- Covers and guides two 1 mm leads up the front of a fan module to a status lamp, and keys the module so that it enters its slot one way round.
- Datum: front face of a 1 mm steel grille, on its centre line, heights from the floor's underside.
- Openings in the grille: two slots 1.9 wide and 6.8 high, their inner edges 1.75 from the centre line, one left at height 26.8 and one right at 41.2. At the bottom a notch 5.8 wide reaches up to 5; the leads come through it.
- Behind the grille a fan turns. Its hub, 22.4 across at height 34, comes to 3.5 behind the grille's front face. The grille's air openings cross the centre line between heights 7 and 20 and between 48 and 61.
- Lamp: 3 mm, flange 3.8 across and 1 thick, two legs 2.54 apart, front to back. Its axis is 3.6 in front of the grille, and its flange is held down by a cap at height 64.
- The cage's guide notch takes a key 6 mm wide.
- V-0 plastic; 200,000 a year; fitted by hand without screws.

The leads need a covered way some 60 mm long, so the part is a U channel, 6 mm wide with a round nose and 1.2 mm walls, moulded in PC-ABS V0. It lies close to the grille, then steps out 1.9 mm above height 48 to put its head under the lamp.

Five webs cross the channel. Their 1.8 mm slots pinch the two 1 mm leads side by side, which keeps them out of the fan where the grille behind the channel is open. The top web carries the lamp's flange.

Two hooks, one on each flank, pass through the slots and catch 0.55 mm of steel. Normally such barbs need slides. Here a window in the nose over each hook lets a pin of the mould form the barb, so a plain two-plate mould is enough. The hooks are short, for their barbs must catch just behind the 1 mm sheet, 1.2 mm from its front face, so the flanks must do most of the springing; that snap is still to be tested. The tips beyond the barbs stand only 0.8 mm from the fan's hub and must not grow.

The foot is closed. A 5.6 mm tongue stands in the notch, locates the foot and lines the notch's sides where the leads pass.

CAD program (FreeCAD, mm):

```python
"""Rib."""

import math
import FreeCAD as App
import Part
from FreeCAD import Vector

DRAFT, PLAY = 1, 0.2
HEIGHT = 64
SHEET = 1
AXIS_Z = 34
NOTCH_W, NOTCH_H = 5.8, 5  # a notch across the front bend for the rib's foot and the lamp's leads
LED_FLANGE_T = 1
RIB_W, RIB_WALL, RIB_Z, RIB_TOP, RIB_Y = 6, 1.2, 1.5, HEIGHT - LED_FLANGE_T - 0.1, 1.7
WEB_T, WEB_GAP, WEB_ZS = 1, 1.8, (10, 18, AXIS_Z, 52, RIB_TOP - 0.5)  # slotted webs pinch the leads and carry the lamp
JOG_Z, JOG_R, JOG_ANGLE = 48, 7, 30
LENS_Y = RIB_Y + 2 * JOG_R * (1 - math.cos(math.radians(JOG_ANGLE)))
HOOKS = [(-1, AXIS_Z - 7.2), (1, AXIS_Z + 7.2)]  # side, z
HOOK_X, HOOK_Y, HOOK_T, HOOK_L, HOOK_BARB, WINDOW_W = 1.9, SHEET + PLAY, 1, 6.4, 0.7, 1.3  # the hooks behind the windows


def u_section(radius, depth):
    """A round nose toward -y, whose flanks run back with draft."""
    flare = radius + depth * math.tan(math.radians(DRAFT))
    right, left = Vector(radius, -RIB_Y, RIB_Z), Vector(-radius, -RIB_Y, RIB_Z)
    back_left, back_right = Vector(-flare, depth - RIB_Y, RIB_Z), Vector(flare, depth - RIB_Y, RIB_Z)
    return Part.Wire([
        Part.Arc(right, Vector(0, -RIB_Y - radius, RIB_Z), left).toShape(),
        Part.LineSegment(left, back_left).toShape(),
        Part.LineSegment(back_left, back_right).toShape(),
        Part.LineSegment(back_right, right).toShape(),
    ])


def rib_body(radius):
    """It stands on the front grille's face, and steps out at its head to give the lamp room."""
    rise = JOG_R * math.sin(math.radians(JOG_ANGLE))
    half_y = JOG_R * (1 - math.cos(math.radians(JOG_ANGLE / 2)))
    half_z = JOG_R * math.sin(math.radians(JOG_ANGLE / 2))
    foot = Vector(0, -RIB_Y, RIB_Z)
    jog_start = Vector(0, -RIB_Y, JOG_Z)
    jog_middle = Vector(0, -(RIB_Y + LENS_Y) / 2, JOG_Z + rise)
    jog_end = Vector(0, -LENS_Y, JOG_Z + 2 * rise)
    head = Vector(0, -LENS_Y, RIB_TOP)
    path = Part.Wire([
        Part.LineSegment(foot, jog_start).toShape(),
        Part.Arc(jog_start, jog_start + Vector(0, -half_y, half_z), jog_middle).toShape(),
        Part.Arc(jog_middle, jog_end + Vector(0, half_y, -half_z), jog_end).toShape(),
        Part.LineSegment(jog_end, head).toShape(),
    ])
    behind = Part.makeBox(2 * RIB_W, RIB_W, HEIGHT, Vector(-RIB_W, 0, 0))
    return path.makePipeShell([u_section(radius, LENS_Y + 1)], True, False).cut(behind)


def flared_block(x, y, z, width, height, depth):
    """A block centred on x and z, which grows from y toward -y with half the draft and rounds its corners."""
    grow = depth * math.tan(math.radians(DRAFT / 2))
    w, h = width / 2, height / 2
    wide = Part.Face(Part.makePolygon([
        Vector(x - w, y, z - h),
        Vector(x + w, y, z - h),
        Vector(x + w + grow, y - depth, z - h),
        Vector(x - w - grow, y - depth, z - h),
        Vector(x - w, y, z - h),
    ])).extrude(Vector(0, 0, height))
    high = Part.Face(Part.makePolygon([
        Vector(x - w, y, z - h),
        Vector(x - w, y, z + h),
        Vector(x - w, y - depth, z + h + grow),
        Vector(x - w, y - depth, z - h - grow),
        Vector(x - w, y, z - h),
    ])).extrude(Vector(width, 0, 0))
    corners = []
    for a, b in [(0, 1), (1, 0), (0, -1), (-1, 0)]:  # each quarter cone starts toward (a, b) in x and z
        apex = Vector(x + (a + b) * w, y, z + (b - a) * h)
        base = apex + Vector(0, -depth, 0)
        triangle = Part.Face(Part.makePolygon([apex, base, base + Vector(a * grow, 0, b * grow), apex]))
        corners.append(triangle.revolve(apex, Vector(0, 1, 0), 90))
    return wide.multiFuse([high] + corners).removeSplitter()


def rib_channel():
    """The room for the leads, over the closed foot and between the webs."""
    floor = RIB_Z + WEB_T
    room = Part.Face(Part.makePolygon([
        Vector(-RIB_W / 2, 0, floor),
        Vector(-RIB_W / 2, 0, floor + HEIGHT),
        Vector(-RIB_W / 2, -RIB_W, floor + HEIGHT),
        Vector(-RIB_W / 2, -RIB_W, floor + RIB_W * math.tan(math.radians(DRAFT / 2))),
        Vector(-RIB_W / 2, 0, floor),
    ])).extrude(Vector(RIB_W, 0, 0))
    channel = rib_body(RIB_W / 2 - RIB_WALL).common(room)
    for side in (-1, 1):
        for z in WEB_ZS:
            channel = channel.cut(flared_block(side * (WEB_GAP + RIB_W) / 2, 0, z, RIB_W, WEB_T, RIB_W))
    return channel


def rib_windows():
    """The room through which the mould reaches the hooks' barbs."""
    return [
        flared_block(side * (HOOK_X - WINDOW_W / 2), HOOK_Y, z, WINDOW_W, HOOK_L, HOOK_Y + RIB_Y + RIB_W / 2)
        for side, z in HOOKS
    ]


back, tip = HOOK_X + HOOK_T, HOOK_Y + 1.5
hook = [(HOOK_X, -0.5), (back, -0.5), (back - 0.05, tip), (HOOK_X + 0.3, tip), (HOOK_X - HOOK_BARB, HOOK_Y + 0.2), (HOOK_X - HOOK_BARB, HOOK_Y), (HOOK_X, HOOK_Y)]

rib = rib_body(RIB_W / 2)
foot_edges = [e for e in rib.Edges if e.BoundBox.ZMax < RIB_Z + 0.01 and e.BoundBox.YMin < -0.01]
rib = rib.makeFillet(0.8, foot_edges)
rib = rib.cut(rib_channel())

# a tongue in the bracket's notch locates the foot and lines the leads' way
tongue = Part.makeBox(
    NOTCH_W - PLAY, SHEET + 0.1, NOTCH_H - RIB_Z - 0.4, Vector(-(NOTCH_W - PLAY) / 2, 0, RIB_Z)
)
leads_way = Part.makeBox(2 * HOOK_X, SHEET + 0.1, NOTCH_H, Vector(-HOOK_X, 0, RIB_Z + WEB_T))
rib = rib.fuse(tongue.cut(leads_way))

for side, z in HOOKS:
    outline = [Vector(side * x, y, z - HOOK_L / 2) for x, y in hook]
    rib = rib.fuse(Part.Face(Part.makePolygon(outline + outline[:1])).extrude(Vector(0, 0, HOOK_L)))
rib = rib.removeSplitter()

for window in rib_windows():
    rib = rib.cut(window)

result = rib.removeSplitter()
Part.show(result)
```
